The knee's spring pushes up against a sliding seat, which is yours. Datum: the spring's axis and the face under the ball nut's flange; x forward, y left. The seat travels 6 mm up and 3 down.

- Spring: up to 380 N, through a 21 x 4 mm thrust bearing whose top is 2 mm below datum. An 8 mm shaft passes through.
- Ball nut at (21, -16.5): 12 mm body, four M3 on an 18 mm circle at -6°, 114°, 174° and 294°.
- 6 mm rod at (44, -25): linear bush 12 x 19, held by clips 11.3 mm apart.
- 8 mm rod at (24, 17): two bushes 8 x 10 x 8.
- Motor, 32 mm across, at (40, 0): don't touch it.
- Housing 12.5 mm above datum; a 42 mm cup round the spring's axis starts 40.5 mm below. Out of it rise turning rollers, up to 35 mm below datum, and a 26 mm cage, up to 25 mm below.
- Side plates: inner faces at y = 25 and y = -31, as far forward as x = 30.

The nut must not carry the tilting moment. Two a year.

The spring stands 26.7 mm from the nut, so 380 N tilts the seat with 10 N m. That has to go into a rod, over as long a base as fits.

On the 8 mm rod I make a boss 37 mm long, 6 up and 31 down. Its bushes sit at the ends, 29 mm apart, so they see a couple of at most 350 N. A web as deep as the boss's lower part runs from it between motor and spring, at least 4.7 mm thick. Elsewhere a 6 mm plate is enough.

The edge follows the motor at 1.3 mm distance. Round the 6 mm rod a boss 11.3 mm high fills the space between the bush's clips. The thrust bearing lies in a 21.2 mm recess, 4 mm deep.

It is milled from 7075 for low mass. All fitted bores are cut from the underside in one set-up, so that they stand parallel.

The model, in CadQuery:

```python
"""Support plate. The origin lies on the datum face, 3 mm to the right of the spring's axis."""

import math
import cadquery as cq

SPUR_MODULE, CAM_TEETH, MOTOR_TEETH = 1, 44, 36
CAM_AT = (0, 3)
MOTOR_AT = (CAM_AT[0] + SPUR_MODULE * (CAM_TEETH + MOTOR_TEETH) / 2, CAM_AT[1])
SCREW_AT = (21, -13.5)
ROD_AT = (44, -22)
REAR_AT = (24, 20)  # the second guide rod stands behind the main motor
LEAD_IN = 0.3
SLIP = 0.02  # play of the ball nut and the linear bush in their bores
GRIP = 0.01
THRUST_BEARING = (8, 21, 4)
SLIDE_BUSH = (8, 10, 8)  # two on the rear rod
ARM_R = 8
MOTOR_ROOM = math.dist(MOTOR_AT, ROD_AT) - ARM_R
EDGE_R = 1
THRUST_RECESS_D = 21.2
SUPPORT_T = 6
SUPPORT_R = 14
SUPPORT_HOLE = 9
SUPPORT_KNEE = (23.5, -25.5)  # corner of the near edge
SLIDE_UP, SLIDE_DOWN, WEB_WAY = 6, 31, 197  # a long boss on the rear rod takes the spring's tilting moment off the ball nut; its web runs round the motor
SLIDE_R = math.dist(MOTOR_AT, REAR_AT) - MOTOR_ROOM
NUT_D = 12
NUT_PCD = 18
NUT_HOLES = (30, 150, 210, 330)
NUT_WAY = -36
BUSH_D = 12
BUSH_SPAN = 13.5
BUSH_GROOVE = 1.1
BUSH_BOSS_H = BUSH_SPAN - 2 * BUSH_GROOVE


def sin(angle):
    return math.sin(math.radians(angle))


def cos(angle):
    return math.cos(math.radians(angle))


def polar(radius, angle, centre=(0, 0)):
    return centre[0] + radius * cos(angle), centre[1] + radius * sin(angle)


def way(a, b):
    return math.degrees(math.atan2(b[1] - a[1], b[0] - a[0]))


def touch(point, centre, radius, side):
    """Angle at which a line from the point touches the circle."""
    return way(centre, point) + side * math.degrees(math.acos(radius / math.dist(point, centre)))


def arc(centre, radius, start, end):
    """Middle and end point of an arc."""
    return [polar(radius, a, centre) for a in ((start + end) / 2, end)]


NUT_SCREWS = [polar(NUT_PCD / 2, NUT_WAY + a, SCREW_AT) for a in NUT_HOLES]


def seat(d, depth, lead=LEAD_IN, both_ends=False):
    """A bore with its lead-in."""
    foot = [(d / 2, lead - depth), (d / 2 + lead, -depth)] if both_ends else [(d / 2, -depth)]
    return (
        cq.Workplane("XZ")
        .polyline([(0, 0), (d / 2 + lead, 0), (d / 2, -lead), *foot, (0, -depth)])
        .close()
        .revolve(360, (0, 0, 0), (0, 1, 0))
    )


def slide_web():
    """The web of the boss on the rear rod, below the plate."""
    start, end = way(MOTOR_AT, REAR_AT), polar(MOTOR_ROOM, WEB_WAY, MOTOR_AT)
    return (
        cq.Workplane("XY", origin=(0, 0, -SUPPORT_T))
        .moveTo(*end)
        .threePointArc(*arc(MOTOR_AT, MOTOR_ROOM, WEB_WAY, start))
        .lineTo(*REAR_AT)
        .lineTo(*polar(SLIDE_R, 180, REAR_AT))
        .lineTo(REAR_AT[0] - SLIDE_R, end[1])
        .close()
        .extrude(SUPPORT_T - SLIDE_DOWN)
        .edges("|Z")
        .edges("<Y")
        .fillet(EDGE_R)
    )


back = touch(SUPPORT_KNEE, CAM_AT, SUPPORT_R, -1)
far, room_end = touch(REAR_AT, CAM_AT, SUPPORT_R - SLIDE_R, 1), way(MOTOR_AT, REAR_AT)
arm_start, arm_end = touch(SUPPORT_KNEE, ROD_AT, ARM_R, 1), way(ROD_AT, MOTOR_AT)

# the round ends of the plate come from the bosses on the two rods
slide_boss = (
    cq.Workplane("XY", origin=(*REAR_AT, -SLIDE_DOWN)).circle(SLIDE_R).extrude(SLIDE_DOWN + SLIDE_UP)
)
bush_boss = cq.Workplane("XY", origin=(*ROD_AT, -BUSH_BOSS_H)).circle(ARM_R).extrude(BUSH_BOSS_H)
plate = (
    cq.Workplane("XY")
    .moveTo(*polar(SUPPORT_R, back, CAM_AT))
    .lineTo(*SUPPORT_KNEE)
    .lineTo(*polar(ARM_R, arm_start, ROD_AT))
    .lineTo(*ROD_AT)
    .lineTo(*polar(MOTOR_ROOM, arm_end + 180, MOTOR_AT))
    .threePointArc(*arc(MOTOR_AT, MOTOR_ROOM, arm_end + 180, room_end))
    .lineTo(*REAR_AT)
    .lineTo(*polar(SLIDE_R, far, REAR_AT))
    .lineTo(*polar(SUPPORT_R, far, CAM_AT))
    .threePointArc(*arc(CAM_AT, SUPPORT_R, far, back + 360))
    .close()
    .extrude(-SUPPORT_T)
    .union(slide_web())
    .union(slide_boss)
    .union(bush_boss)
)

slide_seat = seat(SLIDE_BUSH[1] - GRIP, SLIDE_UP + SLIDE_DOWN, both_ends=True)
thrust_seat = seat(THRUST_RECESS_D, THRUST_BEARING[2]).rotate((0, 0, 0), (1, 0, 0), 180)
plate = (
    plate.cut(slide_seat.translate((*REAR_AT, SLIDE_UP)))
    .cut(seat(BUSH_D + SLIP, BUSH_BOSS_H).translate((*ROD_AT, 0)))
    .cut(seat(NUT_D + SLIP, SUPPORT_T).translate((*SCREW_AT, 0)))
    .cut(thrust_seat.translate((*CAM_AT, -SUPPORT_T)))
    .pushPoints(NUT_SCREWS)
    .hole(3)
    .pushPoints([CAM_AT])
    .hole(SUPPORT_HOLE)
)

result = plate
```
